We need a cover for the shoulder motor of a handling arm in a welding cell. It keeps spatter, dust and knocks off the motor and its plug.

The motor stands on a flat machined face, round and about 306 mm across, amid an area 350 mm long (x) and 334 mm high (y) in which nothing of the casting stands above that face. Its axis is the origin, and z points out of the face. The motor is 174 mm square and 250 mm long. Its socket points down (−y), reaches 102 mm from the axis, and sits at z = 150. The plug goes on after the cover, and a 14 mm lead leaves there. Four M5 threads in the face lie at (±128, ±55) mm.

The cover slides on along z and has to come off for service. It carries no load but its own weight. One per cell, twelve a year.

Twelve a year never pay for a mould, and folded sheet would need welded corners. The hood is printed from PA12 powder and painted. Printing needs no draft and gives the inward flange in the same piece.

It is a 3.5 mm shell, 322 mm long and 320 mm high at its foot, so it stays within the cleared area, though its corners overhang the round face. It is 305 mm deep, which leaves about 50 mm beyond the motor. The upper outer edge is cut back, and corners are rounded to 20 mm.

A 5 mm flange closes the foot round a 216 × 248 mm window, which passes the motor and its socket. The window's corners are rounded to 40 mm, so they reach 148 mm from the axis and stay on the round face, which ends at 153 mm. Corners of 6 mm would reach 162 mm and leave four gaps, up to 9 mm wide, open to dust and spatter. The four screws sit on this flange, inside the outline. A long key reaches them through 11 mm holes in the end wall; those holes stay open to some dust.

An 80 mm port in the lower wall, opposite the socket, lets the plug through. A split grommet then closes it round the lead.

The model, in CadQuery:

```python
"""Shoulder hood."""

import cadquery as cq

STATOR = 150
SHOULDER_PORT = 80
X = (-172, 150)
OUTLINE = [(0, -155), (305, -135), (305, 85), (190, 160), (0, 165)]
SCREWS = (256, 110)
WINDOW = (216, 248)
HOOD_WALL = 3.5
HOOD_FLOOR = 5
HOOD_R = 20
CLEAR = {5: 5.5}
SINK = {6: 11}

profile = [(v, d) for d, v in OUTLINE]
length = X[1] - X[0]

part = (
    cq.Workplane("YZ", origin=(X[0], 0, 0))
    .polyline(profile).close()
    .extrude(length)
    .edges("not <Z").fillet(HOOD_R)
)

room = (
    cq.Workplane("YZ", origin=(X[0] + HOOD_WALL, 0, 0))
    .polyline(profile).close()
    .offset2D(-HOOD_WALL, "intersection")
    .extrude(length - 2 * HOOD_WALL)
    .cut(cq.Workplane("XY").box(400, 400, HOOD_FLOOR, centered=(True, True, False)))
    .edges("not <Z").fillet(HOOD_R - HOOD_WALL)
)

window = (
    cq.Workplane("XY")
    .rect(*WINDOW)
    .extrude(HOOD_FLOOR)
    .edges("|Z").fillet(40)  # its corners stay on the round face
)

screws = (
    cq.Workplane("XY", origin=(0, 0, -1))
    .rarray(*SCREWS, 2, 2)
    .circle(CLEAR[5] / 2)
    .extrude(HOOD_FLOOR + 1)
)

# A counterbore or spot face for a screw's head, which bears on floor.
sunk = (
    cq.Workplane("XY", origin=(0, 0, HOOD_FLOOR))
    .rarray(*SCREWS, 2, 2)
    .circle(SINK[6] / 2)
    .extrude(340)
)

rise = (OUTLINE[1][1] - OUTLINE[0][1]) / OUTLINE[1][0]
port_at = cq.Plane(
    origin=(0, OUTLINE[0][1] + rise * STATOR, STATOR),
    xDir=(1, 0, 0),
    normal=(0, -1, rise),
)
opening = (
    cq.Workplane(port_at)
    .workplane(offset=1)
    .circle(SHOULDER_PORT / 2)
    .extrude(-(HOOD_WALL + 2))
)

result = part.cut(room).cut(window).cut(screws).cut(sunk).cut(opening)
```
